Two batteries stand end to end on the floor of a mower's control box. Two identical straps hold them down, 40 mm to the front and 40 mm to the rear of their middle line.

From the middle of the row, at floor level: the batteries reach 318.5 mm to each end, 90.5 mm to front and rear, and 77 mm up. One is 470 mm long, the other 167. Terminals stand on the middle line and in the corners of one end, more than 66 mm from that line. The floor has 7.5 mm holes 340.5 mm to each end, reached with a spanner only from below. Fuse holders start at 370 mm.

The batteries weigh 10.3 and 5.4 kg. On a 40 degree slope they push with 99 N in any direction. If the mower rolls over, each strap carries 77 N. We fit 600 straps a year.

The straps must stop movement upward, endways and to front and rear. A hoop does the first two: it fits over the row with 0.3 mm at each end. Two tabs, 50 mm wide, fold 22 mm down over the batteries' long side. Turned round, the same strap guards the opposite side.

The band is 28 mm wide, so it passes between the middle terminals and the corner ones. The feet end at 353.5 mm, clear of the fuse holders. Each has an 8.7 mm hole for a pressed-in M6 nut, so the bolt goes in from below.

It is cut by laser from 2.66 mm DC01 and folded. On the slope, the heavier battery's 65 N on its one tab gives about 24 MPa. A rollover is harder: 77 N spread over the span gives 124 MPa with stiff corners and 186 with soft ones, so the hoop may take a slight set. I accept that after a rollover.

The part in FreeCAD (millimetres):

```python
"""Battery strap. A hoop over both batteries; two tabs, toward +y, fold down over their sides.

The origin lies at floor level under the middle of the band, 40 mm from the middle of the row. Drawn as the rear strap, with +y to the rear.
"""

import math

import FreeCAD as App
import Part
from FreeCAD import Vector

T12 = 2.66
SIDES = (-1, 1)
PACK = (470, 181, 77)
STARTER_BATTERY = (167, 181, 77)
BATTERIES_L = PACK[0] + STARTER_BATTERY[0]
STRAP_W, STRAP_FOOT, STRAP_LIP, STRAP_TAB = 28, 32, 22, 50
STRAP_Y = 40  # from the batteries' middle, well inside the starter battery's terminals
STRAP_BOLT_X = BATTERIES_L / 2 + 22


def beside(points, distance):
    """A polyline moved to its left."""
    normals = [Vector(0, 0, 1).cross(b - a).normalize() for a, b in zip(points, points[1:])]
    return [p + (m + n) * (distance / (1 + m.dot(n))) for p, m, n in zip(points, normals[:1] + normals, normals + normals[-1:])]


def rounded(corners):
    """A face in XY from (point, radius) corners; radius 0 leaves a corner sharp."""
    edges = []
    first = last = None
    for k, (p, radius) in enumerate(corners):
        start = end = p
        if radius > 0:
            u = (corners[k - 1][0] - p).normalize()
            v = (corners[(k + 1) % len(corners)][0] - p).normalize()
            angle = u.getAngle(v) / 2
            start, end = [p + d * (radius / math.tan(angle)) for d in (u, v)]
            middle = p + (u + v).normalize() * (radius / math.sin(angle) - radius)
        if last is None:
            first = start
        else:
            edges.append(Part.LineSegment(last, start).toShape())
        if radius > 0:
            edges.append(Part.Arc(start, middle, end).toShape())
        last = end
    edges.append(Part.LineSegment(last, first).toShape())
    return Part.Face(Part.Wire(edges))


def folded(points, thickness, radius):
    """The section of a bent sheet: one face runs through points, the metal lies to their left."""
    face = [Vector(x, y, 0) for x, y in points]
    back = beside(face, thickness)
    face_radii, back_radii = [0] * len(face), [0] * len(face)
    for k in range(1, len(face) - 1):
        to_left = (face[k] - face[k - 1]).cross(face[k + 1] - face[k]).z > 0
        face_radii[k] = radius + thickness if to_left else radius
        back_radii[k] = radius if to_left else radius + thickness
    return rounded(list(zip(face, face_radii)) + list(zip(back, back_radii))[::-1])


CLINCH_HOLE = 8.7

half, high, side = BATTERIES_L / 2 + 0.3, PACK[2], PACK[1] / 2 + 0.3 - STRAP_Y

section = folded([(-half - T12 - STRAP_FOOT, 0), (-half, 0), (-half, high), (half, high), (half, 0), (half + T12 + STRAP_FOOT, 0)], T12, T12)
upright = App.Placement(Vector(0, STRAP_W / 2, 0), App.Rotation(Vector(1, 0, 0), 90))
strap = section.extrude(Vector(0, 0, STRAP_W)).transformed(upright.toMatrix())

section = folded([(0, high), (side, high), (side, high - STRAP_LIP)], T12, T12)
tabs = []
for s in SIDES:
    x = s * (BATTERIES_L - STARTER_BATTERY[0]) / 2
    # section x, y, z become y, z, x
    across = App.Placement(Vector(x - STRAP_TAB / 2, 0, 0), App.Rotation(Vector(1, 1, 1), 120))
    tabs.append(section.extrude(Vector(0, 0, STRAP_TAB)).transformed(across.toMatrix()))
strap = strap.multiFuse(tabs).removeSplitter()

for s in SIDES:
    strap = strap.cut(Part.makeCylinder(CLINCH_HOLE / 2, 3 * T12, Vector(s * STRAP_BOLT_X, 0, -1.5 * T12)))

result = strap
Part.show(result)
```
